An operator parks a lifting arm by letting a sprung pin shoot into a hole in the column. Design the housing for that pin. The datum is the outer face of the bracket that holds it.

- Bracket: 25 mm thick, threaded M20 x 1.5 right through.
- Pin: 12 mm shank, 18 mm long, with its outer end 7 mm outside the datum when withdrawn; before it a 7 mm neck, 11 mm long, and a 10 mm head, 3 mm long, that enters the column; behind it a 9 mm step, 15 mm long, and an 8 mm tail with a 5 x 50 mm cross handle, whose axis is then 46.5 mm outside the datum.
- Spring: 11.4 mm outside, 18 mm long when the pin is withdrawn, pushing the pin inwards.
- The pin travels 16 mm inwards, and can be pulled 3 mm further out, where the housing must stop its step.
- It must stay withdrawn by itself, and go in when the handle is turned.
- Side load on the pin: 740 N.
- 60 a year.

A guide, a spring housing and a latch can be one turned piece. C45 is strong enough for the thin wall between thread and bore, and gives the handle a firm edge to rest on.

The M20 shank fills the bracket's 25 mm, and a 24 mm hexagon tightens it. The bore is reamed to 12 mm for 38 mm, just beyond the shank's furthest position. Above that it is 11.8 mm, which clears the spring, and ends in a floor with an 8.2 mm hole for the tail. The 9 mm step can't pass it, so the floor ends the pull.

Two crossed slots, 6 mm wide, make the latch in the 18 mm outer end. The shallow one is 2.5 mm deep and holds the handle with the pin withdrawn. The 3 mm pull lifts the handle clear. After a quarter turn it drops into the deep slot, 16 mm lower, and 3 mm of floor remain under it.

The part in CadQuery (millimetres):

```python
"""Plunger body. The handle rests in the shallow notch; pulled and turned a quarter, it runs down the deep slot, and the pin goes in."""

import math

import cadquery as cq

LEAD = 0.5  # chamfer of the bore's mouth and of the outer end's rim
DOG_T = 25
PARK_HEAD_L = 3
PARK_NECK_L = 11
PARK_SHANK_D = 12
PARK_SHANK_L = 18
PARK_HANDLE_D = 5
PARK_SPRING_L = 18
PLUNGER_THREAD, PLUNGER_RELIEF, PLUNGER_RELIEF_D, PLUNGER_FLATS, PLUNGER_HEX_H, PLUNGER_D = 20, 3, 17.5, 24, 8, 18
PLUNGER_TRAVEL = 16
PLUNGER_SLOT = 6
PLUNGER_WALL = 3
PLUNGER_REAMED = 38
PLUNGER_TAIL_HOLE = 8.2

PARK_SHANK_Z = PARK_HEAD_L + PARK_NECK_L - DOG_T
PARK_SPRING_Z = PARK_SHANK_Z + PARK_SHANK_L
PLUNGER_FLOOR = PARK_SPRING_Z + PARK_SPRING_L
PLUNGER_SLOT_Z = PLUNGER_FLOOR + PLUNGER_WALL
PLUNGER_NOTCH_Z = PLUNGER_SLOT_Z + PLUNGER_TRAVEL
PLUNGER_END = PLUNGER_NOTCH_Z + PARK_HANDLE_D / 2


def shank(d, length):
    return (
        cq.Workplane("XY")
        .circle(d / 2)
        .extrude(-length)
        .faces("<Z")
        .chamfer(min(0.6, 0.12 * d))
    )


relief = (
    cq.Workplane("XY")
    .circle(PLUNGER_THREAD)
    .circle(PLUNGER_RELIEF_D / 2)
    .extrude(-PLUNGER_RELIEF)
)
barrel = cq.Workplane("XY").circle(PLUNGER_D / 2).extrude(PLUNGER_END).faces(">Z").chamfer(LEAD)
hexagon = cq.Workplane("XY").polygon(6, PLUNGER_FLATS / math.cos(math.pi / 6)).extrude(PLUNGER_HEX_H)

body = (
    shank(PLUNGER_THREAD, DOG_T)  # M20 x 1.5
    .cut(relief)
    .union(barrel)
    .union(hexagon)
)

body = (
    body.faces(">Z").workplane(origin=(0, 0, 0)).hole(PLUNGER_TAIL_HOLE)
    .faces("<Z").workplane(origin=(0, 0, 0)).hole(PARK_SHANK_D - 0.2, DOG_T + PLUNGER_FLOOR)
    .faces("<Z").workplane(origin=(0, 0, 0)).hole(PARK_SHANK_D, PLUNGER_REAMED)
    .faces("<Z").edges(cq.selectors.RadiusNthSelector(0)).chamfer(LEAD)
)

for floor, length, width in (
    (PLUNGER_NOTCH_Z, 2 * PLUNGER_D, PLUNGER_SLOT),
    (PLUNGER_SLOT_Z, PLUNGER_SLOT, 2 * PLUNGER_D),
):
    body = body.cut(
        cq.Workplane("XY", origin=(0, 0, floor)).rect(length, width).extrude(PLUNGER_END)
    )

result = body
```
